Please design the sloping cover over a robot's tail. It carries the control panel and closes the rear end of the opening under the deck.

Take the crest of the slope as datum, x rearward, z up. The slope runs down to the tail wall's outer face at x 135, z −67, where that wall is 174 mm wide. Corner walls run from there to the side walls at x 47, y ±208. Ahead of the crest, the deck's foam gasket needs support at z 0 from x −27 to −11, between side ledges whose inner edges are at y ±182 and which end at x −7.

The panel is 224 x 96 mm, centred 56 mm down the slope, with M4 screws at 0 and ±103 across and ±41 along the slope. The switches behind it fill 202 x 54 mm. It must keep splashes out. We build 300 a year.

One blank of 1.5 mm DC01, laser-cut and bent, gives the slope, the flat ahead of it and a lip. With a single sheet, the crest has no seam to leak.

The flat runs forward as a tongue under the gasket, to x −29, and is notched to lie between the ledges with 0.1 mm to spare. It spans 364 mm, and a plain strip would sag away from the foam. Its front edge is therefore turned down 20 mm, which makes the tongue by itself over 300 times as stiff (about 2,300 mm⁴ against 6).

The panel's opening is 204 x 58 mm with 6 mm corners. That passes the switches' bodies and leaves 9 mm of sheet between the opening and the upper and lower screw holes. Those are 6 mm, for M4 rivet nuts, since 1.5 mm sheet is too thin to tap.

The part in CadQuery (millimetres):

```python
"""Tail hood. The origin is on the ground under the robot's middle, so the crest, the brief's datum, lies at x 228, z 257."""

import math
import cadquery as cq

LENGTH = 726
HEIGHT = 273
DECK_X = -160
PLANK_W = 190
PLANK_T = 15
DECK_SEAM = 1  # open, between the deck's two planks
DECK_END = DECK_X + 2 * PLANK_W + DECK_SEAM
RIVET_NUTS = {4: (6, 9, 4, 11), 5: (7, 10, 4.5, 14.5)}  # closed ends: hole, head, and the depths between which the thread lies when set
RIVET_NUT_HT = 1
SHEET, BEND_R, SEAM_GAP = 1.5, 2, 0.1
SIDE_Y = 208
TOP_Z = HEIGHT - PLANK_T - RIVET_NUT_HT
END_X, CORNER_X = LENGTH / 2, 275
TAIL_Y, TAIL_Z, TAIL_X = 87, 190, 228
LEDGE, TONGUE = 26, 22  # the rim of the opening under the deck, at the sides and at the ends
TONGUE_LIP = 20  # turned down, it holds the tongue up against the gasket
PANEL_DOWN = 56
PANEL_OPENING = (204, 58)
PANEL_OPENING_R = 6
PANEL_SCREWS = [(x * 103, y * 41) for x in (-1, 0, 1) for y in (-1, 1)]  # the middle pair keeps the foam gasket under the panel squeezed

TAIL_WAY = cq.Vector(TAIL_X - END_X, 0, TOP_Z - TAIL_Z).normalized()
TAIL_TURN = math.atan2(TOP_Z - TAIL_Z, END_X - TAIL_X)
PANEL_SEAT = cq.Plane(
    origin=cq.Vector(TAIL_X, 0, TOP_Z) - TAIL_WAY * PANEL_DOWN,
    xDir=(0, 1, 0),
    normal=(math.sin(TAIL_TURN), 0, math.cos(TAIL_TURN)),
)

# lip, tongue and tail slope in section, with sharp bends
lip_x = DECK_END - TONGUE
lip_z = TOP_Z - TONGUE_LIP
inner_crest = (TAIL_X - SHEET * math.tan(TAIL_TURN / 2), TOP_Z - SHEET)
inner_lip = (lip_x + SHEET, TOP_Z - SHEET)
hood = (
    cq.Workplane("XZ")
    .polyline([
        (lip_x, lip_z),
        (lip_x, TOP_Z),
        (TAIL_X, TOP_Z),
        (END_X, TAIL_Z),
        (END_X - SHEET * math.sin(TAIL_TURN), TAIL_Z - SHEET * math.cos(TAIL_TURN)),
        inner_crest,
        inner_lip,
        (lip_x + SHEET, lip_z),
    ])
    .close()
    .extrude(SIDE_Y, both=True)
)
for (x, z), radius in [
    (inner_crest, BEND_R),
    (inner_lip, BEND_R),
    ((TAIL_X, TOP_Z), BEND_R + SHEET),
    ((lip_x, TOP_Z), BEND_R + SHEET),
]:
    hood = hood.edges("|Y").edges(cq.selectors.NearestToPointSelector((x, 0, z))).fillet(radius)

# the tongue under the deck lies between the side ledges
ledges = (
    cq.Workplane("XY", origin=(DECK_END - LEDGE + SEAM_GAP, 0, TOP_Z))
    .pushPoints([(0, -SIDE_Y), (0, SIDE_Y)])
    .rect(2 * LEDGE, 2 * (LEDGE + SEAM_GAP))
    .extrude(-TONGUE_LIP)
)
hood = hood.cut(ledges)

# tail corners, cut square to the sheet
corner_v = PANEL_DOWN - (CORNER_X - TAIL_X) / math.cos(TAIL_TURN)
end_v = PANEL_DOWN - (END_X - TAIL_X) / math.cos(TAIL_TURN)
for s in (-1, 1):
    corner = (
        cq.Workplane(PANEL_SEAT)
        .polyline([(s * SIDE_Y, corner_v), (s * TAIL_Y, end_v), (s * SIDE_Y, end_v)])
        .close()
        .extrude(-SHEET)
    )
    hood = hood.cut(corner)

opening = (
    cq.Workplane(PANEL_SEAT)
    .placeSketch(cq.Sketch().rect(*PANEL_OPENING).vertices().fillet(PANEL_OPENING_R))
    .extrude(-SHEET)
)
screws = cq.Workplane(PANEL_SEAT).pushPoints(PANEL_SCREWS).circle(RIVET_NUTS[4][0] / 2).extrude(-SHEET)

result = hood.cut(opening).cut(screws)
```
